Under the bond head, a strip must lie flat and still. This plate is the middle piece of the track there. Take x forward from the track's datum line and y from the bond site.

Strips 89 mm wide slide along y, covering x = −8 to 81. The shortest is 127 mm long. The plate rests on two bars, x = 3 to 21 and x = 80 to 103, whose tops are 5.8 mm below the running level. M3 threads are at x = 8, y = ±126, and at x = 92, y = ±129; the front pair also holds a guide strip on top. Jaws run behind x = 1.5. Neighbouring plates begin at y = ±135.3. A slot from x = 25 to 81 and y = ±129 to ±144 stays open across each seam.

Vacuum of 0.8 bar arrives in the rear bar at x = 15, y = 0, in an O-ring seat 7.8 mm wide. The strip must be held with at least 300 N, with nothing above it. Thirty a year.

The strip itself has to be the lid of the vacuum chamber. I give the plate a relief of 56 × 108 mm, fed by one 1.2 mm port over the O-ring. The shortest strip overlaps it by 9.5 mm at each end. At 0.8 bar the pull is 0.08 × 56 × 108 = 484 N. The relief is only 0.05 mm deep, so the strip settles on its floor instead of sagging into a pocket.

Stainless steel resists the sliding strips. The outline is cut by laser, then the plate is ground flat and the relief ground in. The rear screws are countersunk below the surface, so strips pass over them.

Both ends are bevelled by 0.3 mm over 2 mm, so a strip's front edge rides over a small step at the seam. A notch 58 mm wide at each end is bevelled in the same way, from x = 26 to 82. The notch's corners are rounded by 1 mm, and the bevel stops where the rounding starts. If the notch ended with the slot at x = 81, the bevel would end at x = 80, and the strip's front corner could catch on the last 1 mm, which would stand square at full height. So I carry both notches on to x = 83, 2 mm under the guide strip. Their bevels then pass the strip's edge by 1 mm, which covers the 0.2 mm that the guide strip can shift on its screws. The neighbouring plates meet the same corner at y = ±144, and I ask their designer to take those notches to x = 83 and the bevels to x = 82 too. The other small holes are plain.

CAD program (FreeCAD, mm):

```python
"""Bond plate. Its upper face, the running level, is z = 300."""

import FreeCAD as App
import Part
from FreeCAD import Vector

UP, DOWN = Vector(0, 0, 1), Vector(0, 0, -1)
CLEAR = {3: 3.4}
SINK = 2.24  # a countersunk head over its thread


def grid(xs, ys, zs):
    return [Vector(x, y, z) for x in xs for y in ys for z in zs]


def both(v, about=0):
    return (about - v, about + v)


TRACK_Z = 300
TRACK_X, TRACK_SEAM, PLATE_T = (2, 103), 135, 5.8
PLATE_Z = (TRACK_Z - PLATE_T, TRACK_Z)
SLOT_X, SLOT_Y = (25, 83), (129, 144)  # the notches reach 2 under the guide strip, so that their bevels pass the strip's front corner
SLOT_R = 1
STRIP_X = (81, 103)
STRIP_MID = sum(STRIP_X) / 2
EDGE_RAMP = (2, 0.3)
HOLD_DOWN = Vector(15, 0, PLATE_Z[0])
HOLD_DOWN_D = 1.2
RELIEF_X, RELIEF_Y, RELIEF_DEEP = (13, 69), 54, 0.05  # ground into the bond plate, under the middle of the shortest strip: 0.8 bar draws the strip on its floor with 480 N
SLOT_HOLES_X, SMALL_HOLE_X = (28, 79), 22
SCREW_D = 3
PLATES_DOWN = grid((8,), both(TRACK_SEAM - 9), (TRACK_Z,))
PLATES_SUNK = 0.3  # sunk, so that the strip passes over them
STRIPS_DOWN = grid((STRIP_MID,), both(TRACK_SEAM - 6), (TRACK_Z,))


def box(x, y, z):
    size = [abs(b - a) for a, b in (x, y, z)]
    return Part.makeBox(*size, Vector(min(x), min(y), min(z)))


def slot(side):
    """The notch in the plate's edge at +y or -y, with its inner corners rounded."""
    notch = box(SLOT_X, (side * SLOT_Y[0], side * SLOT_Y[1]), PLATE_Z)
    corners = [
        e for e in notch.Edges
        if abs(e.CenterOfMass.y - side * SLOT_Y[0]) < 1e-4
        and abs(e.CenterOfMass.z - sum(PLATE_Z) / 2) < 1e-4
    ]
    return notch.makeFillet(SLOT_R, corners)


def holes(points, way, d, depth):
    return [Part.makeCylinder(d / 2, depth, p, way) for p in points]


def countersinks(points, way, d, to):
    return [Part.makeCone(d / 2, to / 2, (d - to) / 2, p, way) for p in points]


def ramp(x, y, toward, size):
    """Bevels a plate's upper edge at y; the plate lies `toward` of it."""
    run, rise = size
    corners = [(y, TRACK_Z), (y + toward * run, TRACK_Z), (y, TRACK_Z - rise), (y, TRACK_Z)]
    profile = Part.makePolygon([Vector(x[0], v, w) for v, w in corners])
    return Part.Face(profile).extrude(Vector(x[1] - x[0], 0, 0))


def plate_ramps(seam, slot, toward):
    """Where a plate's edges are bevelled at a seam and at its slot: (span in x, y, which way the plate lies, size)."""
    return [
        ((TRACK_X[0] - 1, TRACK_X[1] + 1), seam, toward, EDGE_RAMP),
        ((SLOT_X[0] + 1, SLOT_X[1] - 1), slot, toward, EDGE_RAMP),
    ]


BOND_RAMPS = [r for s in (-1, 1) for r in plate_ramps(s * (TRACK_SEAM - 0.3), s * SLOT_Y[0], -s)]

p = box(TRACK_X, both(TRACK_SEAM - 0.3), PLATE_Z)
for side in (-1, 1):
    p = p.cut(slot(side))
for edge in BOND_RAMPS:
    p = p.cut(ramp(*edge))
p = p.cut(box(RELIEF_X, both(RELIEF_Y), (TRACK_Z - RELIEF_DEEP, TRACK_Z)))

drills = holes([HOLD_DOWN], UP, HOLD_DOWN_D, PLATE_T)
drills += holes(grid((15,), both(101), (TRACK_Z,)) + grid(SLOT_HOLES_X, both(121), (TRACK_Z,)), DOWN, 4.8, PLATE_T)
drills += holes(grid((SMALL_HOLE_X,), both(121), (TRACK_Z,)), DOWN, 2.4, PLATE_T)
drills += holes(PLATES_DOWN + STRIPS_DOWN, DOWN, CLEAR[SCREW_D], PLATE_T)
drills += countersinks(PLATES_DOWN, DOWN, SINK * SCREW_D + 0.05 + 2 * PLATES_SUNK, CLEAR[SCREW_D])
for drill in drills:
    p = p.cut(drill)

result = p.removeSplitter()
Part.show(result)
```
